A mains hand blender needs the rear half of its housing, held in wet hands, with 2 mm of insulation under a steel sleeve. Heights run from the sleeve's top edge, depths from the axis: it holds a 50×3 mm motor plate topped at −98 (keyway 4.3 wide, floor 23.1 deep), 50.8 mm rubber rings at −90 to −82 and −52 to −44, a board's edges (21.8 either side, height −1, depth 5.4) and a 41.2×1.6 mm cap flange at 93.3, keyed 4.3 wide. It meets the front half on the axis, with bosses for 2.9 mm screws 18.5 either side at 84, and takes a 10.2 mm cord boot at 82, a clamp bar on 14 mm centres at 71.5 for the 6 mm cord, the sleeve (54.8 mm inside at its top edge, 60.8 at its foot, notch 16.6 deep) and a band (54.4 mm inside its ribs) with a 1.4 mm key (up to −95, in to 26.5 from the axis); 150,000 a year.

The shell carries mains parts and a wet hand, so it is injection moulded in flame-retardant PC-ABS, without vents. It parts from the front half on the axis plane and pulls straight to the rear, and all bosses and ribs point that way.

The wall is 2.2 mm in the grip and 2.0 mm under the sleeve, which is the insulation asked for. Apart from the lapped edges, it falls well below that in three places: to 1.1 mm at the keyway for the band, to 1.3 mm round the wells of the head's screws, and to 1.05 mm behind the holes for the clamp's screws. The keyway runs 0.4 mm up under the sleeve, so the 2 mm is missed there: it must end at −94.5 instead of −93.5, which still clears the key. Behind the clamp's screws, which stand beside the mains wires, the skin under the wet hand needs 1 mm more on the outside, which makes it 2.05 mm. A recess in the edge takes a 1.2 mm lip of the front half. Only the head is screwed, through 6 mm wells with floors 2.5 mm thick; lower down, sleeve and band hold the halves closed.

Grooves hold the motor plate and the cap, each with a 4 mm key against turning. Low ribs fence in the rubber rings.

The cord's boot snaps through a hole between two flat faces. Below it, two ribs 4.4 mm apart face the clamp bar across 4.5 mm, which squeezes the 6 mm cord by 1.5 mm.

The model, in CadQuery:

```python
"""Rear shell."""

import math
import cadquery as cq

SLEEVE_Z = 257
GRIP_Z = 351
TOP_Z = 450
MOTOR_Z = 253
WALL, SEAT_R, ROOM_R, FOOT_R, SHELL_FOOT = 2.2, 27.2, 25.2, 23.2, -103.5
GRIP = [(28.8, -25), (27.4, 17, 200), (19.5, 57, 50), (27.5, 85, 6), (25, 94.5, 6), (19.2, 98.5)]
PANEL = [(40, 7), (29, 21.5, 4), (22, 57, 52), (26.3, 72.5, 7), (26.7, 77, 7), (36, 104)]
PANEL_Y = 4.5  # the scooped button panel is turned about an axis this far behind the grip's
NOTCH = [(0, -18, 70), (17.5, -14.5, 3), (20, -1.5, 4.5), (27, 0), (30, 0), (30, 5)]  # right half
LIP = 1.2  # the front shell's lip in the rear shell
SHELL_SCREWS, SHELL_FLOOR = [(-18.5, 84), (18.5, 84)], 2.5
BOSS_D, PILOT_D, CLEAR_D = 6, 2.45, 3.2  # for 2.9 mm thread-forming screws
KEY_W, MOUNT_KEY_DEPTH = 4, 23.3  # keys of mount and cap
KEYS_Z = 47.5
BOARD_DEPTH = -3.8
BOARD_T = 1.6
REST_AT, REST = (21.8, -48.5), (3.6, 1)  # ribs of both shells hold the board's edges beside the heat sink
CAP_R = 19
CAP_FLANGE_R = 20.6
CAP_H = 5.7
CORD_Z = 82
BOOT_D = 10
BOOT_SEAT = 22.5
BOOT_PAD = 28
CLAMP_DEPTH, CLAMP_T, CLAMP_X, CLAMP_Z, CLAMP_GAP = 10.7, 3.5, 7, 71.5, 4.5
MOUNT_T = 3
DAMPER_H = 8
DAMPER_ZS = [261, 299]
BAND_RIB_T = 1.4


def profile(corners):
    """A closed outline through corners (x, z) or (x, z, fillet); the first corner is sharp."""
    outline = cq.Workplane("XZ").moveTo(*corners[0])
    for before, corner, after in zip(corners, corners[1:], corners[2:] + corners[:1]):
        p = cq.Vector(*corner[:2])
        if len(corner) == 2:
            outline = outline.lineTo(p.x, p.y)
            continue
        radius = corner[2]
        a = (cq.Vector(*before[:2]) - p).normalized()
        b = (cq.Vector(*after[:2]) - p).normalized()
        half = a.getAngle(b) / 2
        start = p + a * (radius / math.tan(half))
        middle = p + (a + b).normalized() * (radius / math.sin(half) - radius)
        end = p + b * (radius / math.tan(half))
        outline = outline.lineTo(start.x, start.y).threePointArc((middle.x, middle.y), (end.x, end.y))
    return outline.close()


def mirrored(corners):
    return [(-x, *rest) for x, *rest in corners[::-1]]


def inset(line, t):
    """The outline that lies t further in."""
    ways = [(cq.Vector(*b[:2]) - cq.Vector(*a[:2])).normalized() for a, b in zip(line, line[1:])]
    moved = []
    for corner, a, b in zip(line, ways[:1] + ways, ways + ways[-1:]):
        p = cq.Vector(*corner[:2]) + cq.Vector(-a.y - b.y, a.x + b.x) * (t / (1 + a.dot(b)))
        moved.append((p.x, p.y, *[r - t * math.copysign(1, a.cross(b).z) for r in corner[2:]]))
    return moved


def filled(line):
    """All that lies inside an outline."""
    return profile([(0, line[0][1]), *line, (0, line[-1][1])]).revolve(360, (0, 0, 0), (0, 1, 0))


def grip(depth):
    """The grip's body, from so deep under its skin."""
    return filled(inset([(ROOM_R + WALL, SHELL_FOOT + 1.5), *GRIP[1:]], depth)).cut(scoop(depth))


def scoop(depth):
    line = inset(PANEL, depth)
    section = profile([*line, (60, line[-1][1]), (60, line[0][1])])
    return section.revolve(180, (0, 0, 0), (0, -1, 0)).translate((0, PANEL_Y, 0))


def notch():
    """The tongues of the grip and the notches of the sleeve."""
    return profile(mirrored(NOTCH[1:]) + NOTCH).extrude(40, both=True)


def housing():
    """Both shells as one, without their bosses."""
    mount, cap = MOTOR_Z - GRIP_Z, TOP_Z - GRIP_Z - CAP_H
    room = [(FOOT_R, SHELL_FOOT), (FOOT_R, mount - MOUNT_T), (ROOM_R, mount - MOUNT_T), (ROOM_R, mount + 0.1), (FOOT_R, mount + 0.1), (FOOT_R, mount + 1.4), (ROOM_R, mount + 1.6)]
    for z in (z - GRIP_Z + side for z in DAMPER_ZS for side in (-0.9, DAMPER_H + 0.9)):  # ribs beside the dampers
        room += [(ROOM_R, z - 0.8), (ROOM_R - 1.2, z - 0.6), (ROOM_R - 1.2, z + 0.6), (ROOM_R, z + 0.8)]
    room += [(ROOM_R, *GRIP[1][1:]), *inset(GRIP, WALL)[2:4], (23.5, cap - 2.1), (18.8, cap - 1.6), (18.8, cap - 0.1), (CAP_FLANGE_R + 0.2, cap - 0.1),
             (CAP_FLANGE_R + 0.2, cap + 1.7), (GRIP[-1][0], cap + 1.7), (GRIP[-1][0], cap + 10)]
    seat = cq.Workplane(origin=(0, 0, GRIP[0][1] - 1)).circle(35).circle(SEAT_R).extrude(1 - GRIP[0][1])
    return (
        filled([(FOOT_R, SHELL_FOOT), (SEAT_R - 0.5, SHELL_FOOT + 0.25), (SEAT_R, SHELL_FOOT + 1.2), (SEAT_R, GRIP[0][1]), *GRIP])
        .cut(seat.cut(notch()))
        .cut(scoop(0))
        .cut(filled(room).cut(scoop(WALL)))
    )


def front_side(play):
    """What belongs to the front shell: all before the axis, and the lip."""
    return (
        cq.Workplane(origin=(0, 0, -2))
        .box(80, 2 * (LIP + 2 * play), 184 + 2 * play)
        .intersect(filled(inset([(ROOM_R + WALL, SHELL_FOOT), *GRIP[1:]], WALL / 2 - play)))
        .union(cq.Workplane(origin=(0, -20, 0)).box(80, 40, 240))
    )


def behind(depth, z=0):
    """A workplane so far behind the axis; a negative extrusion runs to the rear."""
    return cq.Workplane("XZ", origin=(0, depth, z))


def pegs(points, radius, depth, length=25, draft=0.6):
    """Round pegs at points (x, z) that widen to the rear, or to the front if the length is negative."""
    end_radius = radius + abs(length) * math.tan(math.radians(draft))
    return cq.Workplane(obj=cq.Compound.makeCompound([
        cq.Solid.makeCone(radius, end_radius, abs(length), cq.Vector(x, depth, z), cq.Vector(0, length, 0))
        for x, z in points
    ]))


def rib(x, z, width, height, depth, length=25, draft=0.6):
    """A rectangular rib that widens to the rear."""
    wider = 2 * length * math.tan(math.radians(draft))
    return (
        cq.Workplane("XZ", origin=(x, depth, z))
        .rect(width, height)
        .workplane(offset=-length)
        .rect(width + wider, height + wider)
        .loft()
    )


def mount_key():  # one in each shell
    return behind(MOUNT_KEY_DEPTH, MOTOR_Z - GRIP_Z - MOUNT_T / 2).rect(KEY_W, MOUNT_T + 1).extrude(-3)


def rear_holes():
    """The wells of the two shell screws, the boot's hole and the band's keyway"""
    keyway = cq.Workplane(origin=(0, SEAT_R, SLEEVE_Z - GRIP_Z + 0.5)).rect(BAND_RIB_T + 0.3, 1.8).extrude(-12)
    return (
        pegs(SHELL_SCREWS, 3, SHELL_FLOOR)
        .union(pegs([(0, CORD_Z)], BOOT_D / 2, BOOT_SEAT))
        .union(keyway)
    )


CLAMP_SCREWS = [(-CLAMP_X, CLAMP_Z), (CLAMP_X, CLAMP_Z)]

inside = (
    pegs(SHELL_SCREWS, 4.3, 0)
    .union(pegs([(0, CORD_Z)], BOOT_D / 2 + 2, BOOT_SEAT))
    .union(pegs(CLAMP_SCREWS, BOSS_D / 2, CLAMP_DEPTH + CLAMP_T))
)
for side in (-1, 1):
    # the cord is clamped on these two ribs
    inside = inside.union(rib(0, CLAMP_Z + side * 2.2, 2 * CLAMP_X, 1.2, CLAMP_DEPTH + CLAMP_T + CLAMP_GAP))
    inside = inside.union(rib(side * REST_AT[0], KEYS_Z + REST_AT[1], *REST, BOARD_T - BOARD_DEPTH))
cap_key = behind(CAP_R + 0.4, TOP_Z - GRIP_Z - CAP_H + 0.8).rect(KEY_W, 2.4).extrude(-3)  # the cap's key
inside = (
    inside.union(cap_key)
    .union(mount_key())
    .intersect(grip(WALL / 2))
    # a flat for the boot's barb
    .union(pegs([(0, CORD_Z)], BOOT_D / 2 + 1.7, BOOT_PAD, -(BOOT_PAD - BOOT_SEAT - 1), 1))
)

shell = (
    housing()
    .cut(front_side(0.1))
    .union(inside)
    .cut(rear_holes())
    .cut(behind(0).pushPoints(SHELL_SCREWS).circle(CLEAR_D / 2).extrude(-SHELL_FLOOR))
    .cut(pegs(CLAMP_SCREWS, PILOT_D / 2, CLAMP_DEPTH + CLAMP_T, 6.7, -0.6))
)

result = shell
```
